A motor spindle's rotor is built and balanced on a sleeve, which then carries 14.7 N m to the shaft at up to 26,000 rpm and must come off again at overhaul without scoring it; 300 are made a year. The shaft, loaded from its rear end, has, behind a 48 mm shoulder, a ground land of 46.34 mm from 0 to 12 mm and is 46.04 mm thick from 13 to 172 mm, with a lock nut 2 mm ahead of zero and a bearing from 179 mm. The rotor's core lies at 27 to 152 mm and has a 52 mm bore that grows 0.03 mm at top speed, and an 8 mm copper ring of 52.1 mm bore sits against each end of it.

A plain press fit 172 mm long would drag over the shaft all the way. The sleeve therefore grips only at its ends. Its bore is 46.3 mm in front and 46.0 over the last 12 mm, so it slides freely until both lands meet their seats together. Each is 0.04 mm tight; warming the sleeve by 110 K opens it 0.06 mm.

For removal, oil is pumped between the lands through an M4 port, with a second port opposite to bleed the air. The oil lifts the sleeve off its seats, and the larger front land makes it push rearward. The ports sit in the 60 mm front collar, where 6.8 mm of wall has room for a thread; under the core there are only 2.9 mm.

The collar also locates the front copper ring, and so the core. The core's seat is 52.06 mm, twice as tight as the core grows at speed. The rear land lies beyond the core and rings, clear of the core's grip.

The sleeve is turned from 42CrMo4, and its fits are ground.

CAD program (FreeCAD, mm):

```python
"""Rotor sleeve."""

import FreeCAD as App
import Part
from FreeCAD import Vector
from math import cos, radians, sin

CORE_AT = 25
ROTOR_BORE = 52
END_RING_L = 8
CARRIER_AT, CARRIER_L, CARRIER_RIM = -2, 172, 60  # the rotor's sleeve: oil pumped between its two lands floats it off the shaft
FRONT_LAND, REAR_LAND, LAND_L = 46.3, 46, 12
UNDERCUT = 0.6
CARRIER_COLLAR = CORE_AT - END_RING_L - CARRIER_AT
TAP, TAP_DRILL, TAP_DEPTH, DRILL_DEPTH = 4, 3.3, 5, 8


def polar(r, angle, z=0):
    return Vector(r * cos(radians(angle)), r * sin(radians(angle)), z)


def turned(corners):
    """Revolves a closed row of corners, each (diameter, z)."""
    points = [Vector(d / 2, 0, z) for d, z in corners]
    section = Part.Face(Part.makePolygon(points + points[:1]))
    return section.revolve(Vector(0, 0, 0), Vector(0, 0, 1), 360)


seat, step = ROTOR_BORE + 0.06, CARRIER_L - LAND_L
sleeve = turned([
    # outside, front to rear
    (CARRIER_RIM - 2 * 0.5, 0),
    (CARRIER_RIM, 0.5),
    (CARRIER_RIM, CARRIER_COLLAR),
    (ROTOR_BORE - UNDERCUT, CARRIER_COLLAR),
    (ROTOR_BORE - UNDERCUT, CARRIER_COLLAR + 2),
    (seat, CARRIER_COLLAR + 2),
    (seat, CARRIER_L - 0.8),
    (seat - 2 * 0.8, CARRIER_L),
    # inside, rear to front
    (REAR_LAND + 2 * 0.3, CARRIER_L),
    (REAR_LAND, CARRIER_L - 0.3),
    (REAR_LAND, step),
    (FRONT_LAND, step - 1),
    (FRONT_LAND, 0.3),
    (FRONT_LAND + 2 * 0.3, 0),
])

# feed and bleed
clear = 1  # the cutters start this far outside the rim
for a in (0, 180):
    start = polar(CARRIER_RIM / 2 + clear, a, LAND_L + 2.5)
    for d, depth in ((TAP_DRILL, DRILL_DEPTH), (TAP, TAP_DEPTH)):
        sleeve = sleeve.cut(Part.makeCylinder(d / 2, depth + clear, start, polar(-1, a)))

result = sleeve
Part.show(result)
```
